A pin buckle closes the wrist strap of a worn device. Design its frame; the prong is a separate piece.

- Strap: 12 mm wide, 1.5 mm thick. One end is folded round the frame's hinge bar and reaches 3 mm from the bar's axis. The free tail passes through the frame beside that fold.
- Prong: 1.2 mm wire, curled round the middle of the hinge bar, 11 mm long from there. Its tip must rest on the opposite bar.
- Load: 50 N in the strap, which the prong may put on the middle of the opposite bar.
- It lies against the wrist, so no sharp ends may show, and sweat must not rust it.
- One buckle is needed a year.

A single wire bent to a rectangle needs no tooling for one piece, and 304 stainless stands sweat. On centre lines the frame is 17 × 9.5 mm with 2.4 mm bends. That leaves 12.2 mm of straight bar for the 12 mm strap, so the leather does not climb into the corners. The 11 mm prong reaches past the far bar at 9.5 mm. Between the bars there are 7.9 mm; the fold takes 2.2 mm of it and the tail passes through the rest.

Taking the far bar as freely supported, 50 N at its middle gives 50 × 17 / 4 = 213 N mm. In 1.6 mm wire that is about 530 MPa, so the wire must be cold-drawn, not annealed. In 1.2 mm wire it would be 1250 MPa.

The ends butt with a 0.2 mm gap in the middle of the hinge bar, where the prong's eye and the strap's fold cover them. Tumbling takes off the burrs.

The model, in CadQuery:

```python
"""Buckle frame. The hinge bar lies along x, with the wire's ends butted in its middle."""

import cadquery as cq

BUCKLE_WIRE = 1.6
BUCKLE_W = 17
BUCKLE_L = 9.5
BUCKLE_R = 2.4
BUCKLE_GAP = 0.2
BUCKLE_SIDE, BUCKLE_END = BUCKLE_W - 2 * BUCKLE_R, BUCKLE_L - 2 * BUCKLE_R

centre_line = (
    cq.Workplane("XY")
    .moveTo(BUCKLE_GAP / 2, 0)
    .hLine((BUCKLE_SIDE - BUCKLE_GAP) / 2)
    .tangentArcPoint((BUCKLE_R, BUCKLE_R))
    .vLine(BUCKLE_END)
    .tangentArcPoint((-BUCKLE_R, BUCKLE_R))
    .hLine(-BUCKLE_SIDE)
    .tangentArcPoint((-BUCKLE_R, -BUCKLE_R))
    .vLine(-BUCKLE_END)
    .tangentArcPoint((BUCKLE_R, -BUCKLE_R))
    .hLine((BUCKLE_SIDE - BUCKLE_GAP) / 2)
)

frame = (
    cq.Workplane("YZ", origin=(BUCKLE_GAP / 2, 0, 0))
    .circle(BUCKLE_WIRE / 2)
    .sweep(centre_line)
)

result = frame
```
